The fixed core of a planetary gear unit: it holds two output bearings and the ring gear in line, and joins them to the robot's link and the motor's barrel. Depths are from its front face.
- Front bearing: 44 mm outside, depth 0.4 to 5.4; shoulder no smaller than 41.4 mm.
- Ring gear: 37.96 mm outside, 5.6 to 9.8; three round-ended lugs, 4 mm wide, reach radius 21.7, depth 5.4 to 6.6, at 90, 210 and 330°.
- Rear bearing: 37 mm outside, 9.8 to 13.8.
- Barrel: 51 mm H6 bore; M2 screws point inward at depth 3.5, at the lugs' angles.
- Link: six M2.5 screws on a 47.5 mm circle, from 0°; front ring: three M2 at 30, 150 and 270°.
- A rotor turns from depth 14.6.
- Ring torque 2.25 N m; housing may reach 80 °C.
- 2,000 a year.

Both bearings, the ring gear and the barrel must share one axis. The three seats step down from the front, 43.99, 38 and 36.99 mm, so a lathe cuts them and the 50.975 mm pilot in one holding. The material is 6061 tube, milled and tapped afterwards and anodised black.

Bearing seats are 0.01 mm under size for a light press fit. At 80 °C the aluminium has outgrown the steel by about 0.03 mm, which leaves the races up to 0.02 mm loose even at nominal sizes, so they too must be set with retaining compound. The ring gear's seat leaves 0.04 mm, so the gear can find its centre before it is bonded. Three pockets, 0.05 mm clear of the lugs, hold the compound that beds them when the housing is hot.

The pilot is 7.4 mm long. Behind it the outside drops to 40.4 mm, leaving 1.2 mm of wall round the ring gear. The M2.5 threads run the pilot's full length, but the given circle leaves about 0.5 mm between them and either the bearing seat or the outside. Small countersinks clear the cones of the radial screws.

The model, in FreeCAD:

```python
"""Gear housing. Its front face lies at z = -3; depths run from there toward -z."""

from math import acos, cos, degrees, radians, sin

import FreeCAD as App
import Part
from FreeCAD import Vector

FRONT_SEAM = -3
SEAM_BREAK = 0.15
LEAD = 0.3  # lead-in of seats and spigots
PILOT_PLAY = 0.025  # H6/js6, both turned: the gear housing in the barrel, which centres the sun between the planets
SEAT_TIGHT = 0.01  # of a seat on an outer race, which is held to JS6
MOUNT_R = 23.75
MOUNT_ANGLES = range(0, 360, 60)
SLOT_ANGLES = (90, 210, 330)
FRONT_SCREW_ANGLES = (30, 150, 270)
RING_SPIGOT = 0.4  # centres the ring and shuts in the output bearing's outer race
SCREW_D = 2
RADIAL_Z = -6.5
RADIAL_RELIEF = 2.9
RADIAL_ANGLES = SLOT_ANGLES
RADIAL_LENGTH = 4
HOLE_BREAK = 0.2
OUTPUT_BEARING = (35, 44, 5)  # 6707
CARRIER_BEARING = (30, 37, 4)  # 6706
GEAR_W = 4
GEAR_SIDE_GAP = 0.2
RING_GEAR_D = 38
LUG_W, LUG_R, LUG_T, LUG_PLAY, LUG_ROOT, LUG_ANGLES = 4, 21.7, 1, 0.05, 2.2, SLOT_ANGLES
BARREL_BORE, HOUSING_STEP, HOUSING_TAIL_D = 51, -10.4, 40.4
MOUNT_THREAD = 2.5  # for the link's screws, which may reach 12 past this part's front face; the rotor turns from 14.6
OUTER_RACE_D = 41.4  # shoulders stay outside this, to touch the 6707's outer race only
BEARING_FRONT = FRONT_SEAM - RING_SPIGOT
CAGE_FRONT = BEARING_FRONT - OUTPUT_BEARING[2]
GEAR_FRONT = CAGE_FRONT - GEAR_SIDE_GAP
GEAR_REAR = GEAR_FRONT - GEAR_W
CAGE_REAR = GEAR_REAR - GEAR_SIDE_GAP
HOUSING_REAR = CAGE_REAR - CARRIER_BEARING[2]


def polar(radius, angle, z=0):
    return Vector(radius * cos(radians(angle)), radius * sin(radians(angle)), z)


def section(*corners):
    """The half section of a turned piece in the XZ plane, from corners (diameter, z) or (diameter, z, chamfer)."""
    plain = [Vector(corner[0] / 2, 0, corner[1]) for corner in corners]
    points = []
    for k, (corner, at) in enumerate(zip(corners, plain)):
        sides = (plain[k - 1], plain[(k + 1) % len(plain)])
        points += [at + (side - at).normalize() * corner[2] for side in sides] if len(corner) > 2 else [at]
    return Part.Face(Part.makePolygon(points + points[:1]))


OUTPUT_SEAT, CARRIER_SEAT, RING_SEAT_REAR = OUTPUT_BEARING[1] - SEAT_TIGHT, CARRIER_BEARING[1] - SEAT_TIGHT, CAGE_REAR - GEAR_SIDE_GAP
GEAR_HOUSING = section(
    (OUTPUT_SEAT, FRONT_SEAM, HOLE_BREAK), (BARREL_BORE - PILOT_PLAY, FRONT_SEAM, SEAM_BREAK), (BARREL_BORE - PILOT_PLAY, HOUSING_STEP, LEAD),
    (HOUSING_TAIL_D, HOUSING_STEP), (HOUSING_TAIL_D, HOUSING_REAR, LEAD), (CARRIER_SEAT, HOUSING_REAR, LEAD), (CARRIER_SEAT, RING_SEAT_REAR), (RING_GEAR_D, RING_SEAT_REAR),
    (RING_GEAR_D, GEAR_FRONT, LEAD), (OUTER_RACE_D, GEAR_FRONT), (OUTER_RACE_D, CAGE_FRONT), (OUTPUT_SEAT, CAGE_FRONT))


def lug_pockets(z):
    """The ring gear's outline, with play, at the three lugs that key it in the housing."""
    head_r = RING_GEAR_D / 2 - SEAM_BREAK + LUG_PLAY
    end_r = LUG_W / 2 + LUG_PLAY
    root_r = LUG_ROOT - LUG_PLAY
    lug_at = LUG_R - LUG_W / 2
    root_at = head_r + root_r
    # each root is an arc that touches both the head's circle and the lug's round end
    spread = degrees(acos((lug_at**2 + root_at**2 - (end_r + root_r)**2) / (2 * lug_at * root_at)))
    pitch = 360 / len(LUG_ANGLES)
    edges = []
    for angle in LUG_ANGLES:
        lug = polar(lug_at, angle, z)
        roots = []
        for side in (angle - spread, angle + spread):
            centre = polar(root_at, side, z)
            on_head = polar(head_r, side, z)
            on_lug = lug + (centre - lug) * (end_r / (end_r + root_r))
            middle = centre + ((on_head + on_lug) * 0.5 - centre).normalize() * root_r
            roots.append((on_head, middle, on_lug))
        first, last = roots
        edges += [
            Part.Arc(*first).toShape(),
            Part.Arc(first[2], polar(lug_at + end_r, angle, z), last[2]).toShape(),
            Part.Arc(last[2], last[1], last[0]).toShape(),
            Part.Arc(last[0], polar(head_r, angle + pitch / 2, z), polar(head_r, angle + pitch - spread, z)).toShape(),
        ]
    return Part.Face(Part.Wire(edges))


housing = GEAR_HOUSING.revolve(Vector(0, 0, 0), Vector(0, 0, 1), 360)
housing = housing.cut(lug_pockets(GEAR_FRONT - LUG_T).extrude(Vector(0, 0, 2 * LUG_T)))

holes = [Part.makeCylinder(MOUNT_THREAD / 2, -HOUSING_REAR, polar(MOUNT_R, angle, HOUSING_REAR)) for angle in MOUNT_ANGLES]
holes += [Part.makeCylinder(SCREW_D / 2, -HOUSING_REAR, polar(MOUNT_R, angle, HOUSING_REAR)) for angle in FRONT_SCREW_ANGLES]
for angle in RADIAL_ANGLES:
    outside = polar(BARREL_BORE / 2, angle, RADIAL_Z)
    inward = polar(-1, angle)
    holes.append(Part.makeCylinder(SCREW_D / 2, RADIAL_LENGTH, outside, inward))
    # 90 degree countersink
    holes.append(Part.makeCone(RADIAL_RELIEF / 2, SCREW_D / 2, (RADIAL_RELIEF - SCREW_D) / 2, outside, inward))
housing = housing.cut(holes)

result = housing.removeSplitter()
Part.show(result)
```
